A servo drops through a hole in a car's chassis, with this lid at its lower end. The lid closes the case and supports the control board. Heights count from its underside, x from the middle of the case, in mm.
- The body meets it at 3.5, where it is 29.7 wide with ends on a 60.2 circle. The body has a rebate 1 high and 0.8 in from the outside. Nothing may stand out beyond this outline.
- Four screws 2.2 x 45 at (±24, ±11.6), heads 4.2 x 1.8, go up through columns that start at 4.5. Their threads lie between 40.3 and 47.6.
- The board, 53 x 25, has its underside at 3.5. Its four corners are cut away beyond x = ±21 and y = ±8.5, to clear the screws and their columns. Ribs press on its long edges from above at x = −2 and 18. Solder ends reach down to 2.6.
- A rubber grommet, 7 wide, sits in the body's end wall at +x and must be squeezed from below.
- Mud and splashes; 20,000 a year.

The lid is a shallow tray, injection moulded in PA6-GF30. Its floor is 1.5 mm thick, which leaves 1.1 mm under the solder ends.

A lip 1 mm high enters the body's rebate with 0.1 mm of play. It locates the lid and gives mud a longer way in, though it is no gasket. The lip is cut away at the grommet, so the flat rim closes that notch and squeezes the rubber.

Each screw head sits in a 1.9 mm deep bore and stays 0.1 mm below the surface. Between head and column there are 2.6 mm of solid plastic, so tightening doesn't bend the floor. The screw tips reach 46.9 mm, inside their threads.

Four small ledges carry the board's edges at x = −2 and 18, straight under the ribs that press on it, so the board is clamped without being bent.

The part in CadQuery (millimetres):

```python
"""Bottom lid."""

import math
import cadquery as cq

CASE_L, CASE_W, CORNER_R = 59.5, 29, 2
LID_TOP = 3.5
SEAM = 36.7
EDGE_R, SEAM_BREAK = 0.3, 0.2
DRAFT = 0.6
WALL, FLOOR, RIB, FLOOR_R = 1.7, 1.5, 1.2, 0.5
LAP, LAP_INSET, LAP_PLAY = 1, 0.8, 0.1  # lips that locate the case parts on each other
FLARE = (SEAM - LID_TOP) * math.tan(math.radians(DRAFT))
SCREW_X = 24
SCREW_Y = 11.6
SCREW_SEAT = 1.9
HEAD_BORE = 4.5
SCREW_CLEAR = 2.4
COLUMN_R = 2.4
LID_PAD_R = 3.2
SCREWS = [(sx * SCREW_X, sy * SCREW_Y) for sx in (-1, 1) for sy in (-1, 1)]
LEDGES_X, LEDGE_Y = (-2, 18), 11.7
NECK_W = 7
NECK_H = 5


def level(z):
    return cq.Workplane("XY", origin=(0, 0, z))


def case_plan(inset=0, post_r=0, shrink=0):
    """The outline of the case, drawn in by inset, less the corner posts; shrink then offsets it all inward."""
    edge = inset + shrink
    plan = cq.Sketch().circle(CASE_L / 2 - edge).rect(2 * CASE_L, CASE_W - 2 * edge, mode="i")
    if post_r:
        plan = plan.push(SCREWS).circle(post_r + shrink, mode="s").reset()
    corner_r = (1 if post_r else CORNER_R - inset) - shrink
    return plan.vertices().filter(lambda v: abs(v.Center().y) > 1).fillet(corner_r).reset()


def drafted(z, height, inset, post_r=0):
    """A prism that narrows by the draft angle as it leaves its plan at height z."""
    shrink = abs(height) * math.tan(math.radians(DRAFT))
    far_plan = case_plan(inset, post_r, shrink).moved(cq.Location(cq.Vector(0, 0, height)))
    return level(z).placeSketch(case_plan(inset, post_r), far_plan).loft(ruled=True)


lid = (
    drafted(LID_TOP, -LID_TOP, -FLARE)
    .faces("<Z").edges().fillet(EDGE_R)
    .faces(">Z").edges().chamfer(SEAM_BREAK)
)

# Lip, tray, board ledges and screw seats
lip = level(LID_TOP).placeSketch(case_plan(LAP_INSET + LAP_PLAY - FLARE)).extrude(LAP)
lip_opening = level(LID_TOP).placeSketch(case_plan(WALL - FLARE, COLUMN_R)).extrude(LAP)
tray = drafted(LID_TOP, FLOOR - LID_TOP, WALL - FLARE, LID_PAD_R).faces("<Z").edges().fillet(FLOOR_R)

# The way for the grommet's neck through the end wall
notch = level(LID_TOP).center(CASE_L / 2, 0).rect(4 * WALL, NECK_W).extrude(NECK_H, taper=DRAFT)

# The ledges widen towards the floor
ledge_end = (CASE_W - WALL) / 2
ledge_flare = (LID_TOP - FLOOR) * math.tan(math.radians(DRAFT))
ledges = (
    level(FLOOR)
    .pushPoints([(x, side * (ledge_end + LEDGE_Y) / 2) for x in LEDGES_X for side in (-1, 1)])
    .rect(RIB + 2 * ledge_flare, ledge_end - LEDGE_Y + 2 * ledge_flare)
    .extrude(LID_TOP - FLOOR, taper=DRAFT)
)

head_bores = level(0).pushPoints(SCREWS).circle(HEAD_BORE / 2).extrude(SCREW_SEAT, taper=DRAFT)
screw_holes = level(0).pushPoints(SCREWS).circle(SCREW_CLEAR / 2).extrude(LID_TOP + LAP)

result = (
    lid.union(lip)
    .cut(lip_opening)
    .cut(tray)
    .cut(notch)
    .union(ledges)
    .cut(head_bores)
    .cut(screw_holes)
)
```
